A crane attachment hangs on two sliding steel pins of 16 kg each. The rigger draws each pin 206 mm along its guide tube and turns it through 90°, wearing gloves. Design what he holds.

Measure from the pin's axis. The pin has a radial socket of 12.1 mm diameter, from its surface at 44.8 mm down to a floor at 28 mm. Below the floor is an M8 thread, 20 mm deep. The guide tube around the pin is 110 mm in outside diameter, with a slot 14 mm wide. The part goes in through that slot once the pin is in place, and then travels along it. Leave at least 100 mm outside the tube for the hand. Allow for 300 N at the very end. It works indoors in dust. We need 20 a year.

A plain bar does this, so the work is in how it is held. If the M8 thread took the bending, 300 N at the end would break it at the undercut. I let a 12 mm body drop 16.8 mm into the 12.1 mm socket, so the socket takes the bending and the thread only pulls the bar down. The thread goes in with medium thread lock, or a glove that twists the bar would in time unscrew it. At the socket's mouth the lever is 142 mm, the moment 43 N m and the stress about 250 MPa, which bright C45 stands.

The body is 159 mm long and ends 187 mm from the pin's axis. That leaves 132 mm outside the tube for a glove. At 12 mm it also has 1 mm each side in the slot.

It is turned from bright bar: one end is reduced to M8 over 13 mm, with a 6 mm undercut 3 mm long so that the shoulder seats on the socket's floor. Both ends have 1 mm chamfers. Zinc plating keeps off rust.

The model, in FreeCAD:

```python
"""Handle. z = 0 is the shoulder, which sits on the socket's floor 28 mm from the pin's axis; z points outward."""

import FreeCAD as App
import Part
from FreeCAD import Vector

LEAD_IN = 1
HANDLE_D = 12
HANDLE_L = 159
HANDLE_THREAD = 16


def lathe_section(*steps, lead=LEAD_IN):
    """The half section of a turned piece from steps (diameter, from z, to z), with lead-ins at both ends."""
    points = [p for d, z0, z1 in steps for p in ((d / 2, z0), (d / 2, z1))]
    (r0, z0), (r1, z1) = points[0], points[-1]
    points = [(r0 - lead, z0), (r0, z0 + lead), *points[1:-1], (r1, z1 - lead), (r1 - lead, z1)]
    points += [(0, z1), (0, z0)]
    return Part.Face(Part.makePolygon([Vector(x, 0, z) for x, z in points + points[:1]]))


section = lathe_section((8, -HANDLE_THREAD, -3), (6, -3, 0), (HANDLE_D, 0, HANDLE_L))
result = section.revolve(Vector(0, 0, 0), Vector(0, 0, 1), 360)
Part.show(result)
```
